At the back of a robot's tilting wrist, a motor's plugs and leads stick out and need a lid against spatter and knocks. Fitters take it off to reach the plugs.

Use the wrist body's rear face as datum, with y across and z up from its centre. The face is 80 × 82, with corners rounded to 4, M3 threads at y = ±34, z = ±35, and an opening from y = −30 to 21 and z = −27 to 27. Leads loop back as far as 36 behind it. A tie post stands at y = −33, z = −15, 15 high with its screw head and 5.5 across.

The wrist tilts ±140° about an axis along y, 48 ahead of the datum. It does so between cheeks at y = ±42.5, and the wall behind is 127 from that axis. 200 a year.

A light hollow lid with rounded corners, 200 times a year: printed PA12 does that without a mould, and paint matches it to the arm.

The flange copies the body's 80 × 82 face and is 4 mm thick, with four 3.4 holes. From it rises a box 80 wide and 59 high with 2.5 mm walls. Inside it is 75 × 54 and 39.5 deep, so the leads keep 3.5 mm behind them. The full width is needed at the tie post, which stands outside the body's opening. The inner corners have a 14 mm radius and still clear the post's screw head by about 1.5.

The back edges are rounded to 11.5. With them the cap sweeps a radius of about 92 round the tilt axis, far inside the 127 available. To each cheek 2.5 mm remain.

The model, in build123d:

```python
"""Wrist cap. The origin lies on the tilt axis and x points ahead, so the wrist body's rear face is at x = -48."""

import math
from typing import NamedTuple
from build123d import *

PITCH = {3: 0.5, 4: 0.7, 5: 0.8, 6: 1, 8: 1.25, 10: 1.5, 12: 1.75, 16: 2}  # ISO 261 coarse
CLEARANCE = {3: 3.4, 4: 4.5, 5: 5.5, 6: 6.6, 8: 9, 10: 11, 16: 17.5}  # ISO 273 medium
COUNTERBORE = {3: 6, 4: 7.5, 5: 9.5, 6: 11, 8: 14, 10: 17.5}
COUNTERSUNK_HEAD = {5: 11.2, 6: 13.4, 8: 17.9, 16: 33.6}  # ISO 10642


class Screws(NamedTuple):
    """A set of like screws. seat, face, top and through are measured along the axis, points across it."""

    d: int
    length: float
    axis: str
    seat: float  # where the heads bear
    face: float  # where the tapped piece begins
    points: list
    top: float = None  # mouth of the counterbores
    through: float = None  # far side of a piece that is tapped right through
    kind: str = "ISO4762"

    @property
    def way(self):
        return 1 if self.face > self.seat else -1

    @property
    def thread_end(self):
        return self.seat + self.way * (self.length + 2 * PITCH[self.d]) if self.through is None else self.through

    @property
    def drill_end(self):
        return self.thread_end + self.way * 2 * PITCH[self.d]

    def moved(self, u, v):
        return self._replace(points=[(a + u, b + v) for a, b in self.points])


def polar(r, angle, centre=(0, 0)):
    return (centre[0] + r * math.cos(math.radians(angle)), centre[1] + r * math.sin(math.radians(angle)))


def corners(a, b, centre=(0, 0)):
    return [(centre[0] + i * a / 2, centre[1] + j * b / 2) for i, j in ((-1, -1), (1, -1), (1, 1), (-1, 1))]


BODY_X, BODY_W, BODY_H, BODY_R = (-48, 50), 80, 82, 4
BODY_ROOM = (-30, 21, -27, 27)
TAIL_X, TAIL_WALL, TAIL_R = -90, 2.5, 14
TAIL_SCREWS = Screws(3, 10, "x", BODY_X[0] - 4, BODY_X[0], corners(68, 70))
CUT = Mode.SUBTRACT
CENTRE = ((0, 0),)
FROM_BASE = (Align.CENTER, Align.CENTER, Align.MIN)


def spot(axis, point, w):
    u, v = point
    return Vector({"x": (w, u, v), "y": (u, w, v), "z": (u, v, w)}[axis])


def heading(axis, way=1):
    return spot(axis, (0, 0), math.copysign(1, way))


def level(axis, w):
    return {"x": Plane.YZ.offset(w), "y": Plane.XZ.offset(-w), "z": Plane.XY.offset(w)}[axis]


def facing(axis, point, w, way=1, angle=0):
    """A place whose z runs along the axis and whose x lies at an angle across it."""
    return Plane(spot(axis, point, w), spot(axis, polar(1, angle), 0), heading(axis, way)).location


def outline(points, radius=0):
    turn = sum(a[0] * b[1] - a[1] * b[0] for a, b in zip(points, [*points[1:], points[0]]))
    face = Face(Wire.make_polygon(points if turn > 0 else points[::-1]))
    return face.fillet_2d(radius, face.vertices()) if radius else face


def between(u0, u1, v0, v1, radius=0):
    return outline([(u0, v0), (u1, v0), (u1, v1), (u0, v1)], radius)


def oblong(size, centre=(0, 0), radius=0):
    return outline(corners(size[0], size[1], centre), radius)


def pad(axis, sketch, start, end, mode=Mode.ADD, draft=0):
    """Extrudes a sketch from one level to another; with draft it narrows on the way."""
    placed, way = level(axis, start) * sketch, heading(axis, end - start)
    if not draft:
        return extrude(placed, abs(end - start), dir=way, mode=mode)
    prism = Solid.extrude(placed.face(), way * abs(end - start))
    walls = [face for face in prism.faces() if abs(face.normal_at().dot(way)) < 0.5]
    return add(prism.draft(walls, Plane(facing(axis, (0, 0), start, end - start)), draft), mode=mode)


def rod(axis, d, start, end, points=CENTRE, mode=Mode.ADD):
    with Locations(*[facing(axis, p, start, end - start) for p in points]):
        Cylinder(d / 2, abs(end - start), align=FROM_BASE, mode=mode)


def cone(axis, d0, d1, start, end, points=CENTRE, mode=Mode.ADD):
    with Locations(*[facing(axis, p, start, end - start) for p in points]):
        Cone(d0 / 2, d1 / 2, abs(end - start), align=FROM_BASE, mode=mode)


def bore(axis, d, start, end, points=CENTRE):
    rod(axis, d, start, end, points, CUT)


def clearance(screws, end=None):
    bore(screws.axis, CLEARANCE[screws.d], screws.seat, screws.face if end is None else end, screws.points)
    if screws.top is not None:
        bore(screws.axis, COUNTERBORE[screws.d], screws.seat, screws.top, screws.points)
    if screws.kind == "ISO10642":
        wide, narrow = COUNTERSUNK_HEAD[screws.d], CLEARANCE[screws.d]
        cone(screws.axis, wide, narrow, screws.seat, screws.seat + screws.way * (wide - narrow) / 2, screws.points, CUT)


y0, (z0, z1) = TAIL_WALL - BODY_W / 2, BODY_ROOM[2:]
with BuildPart() as room:
    pad("x", between(y0, -y0, z0, z1, TAIL_R), BODY_X[0], TAIL_X + TAIL_WALL)
    fillet(room.edges().group_by(Axis.X)[0], TAIL_R - 2 * TAIL_WALL)
with BuildPart() as cap:
    pad("x", between(y0 - TAIL_WALL, TAIL_WALL - y0, z0 - TAIL_WALL, z1 + TAIL_WALL, TAIL_R + TAIL_WALL), BODY_X[0], TAIL_X)
    fillet(cap.edges().group_by(Axis.X)[0], TAIL_R - TAIL_WALL)
    pad("x", oblong((BODY_W, BODY_H), radius=BODY_R), BODY_X[0], TAIL_SCREWS.seat)
    add(room.part, mode=CUT)
    clearance(TAIL_SCREWS)

result = cap.part
```
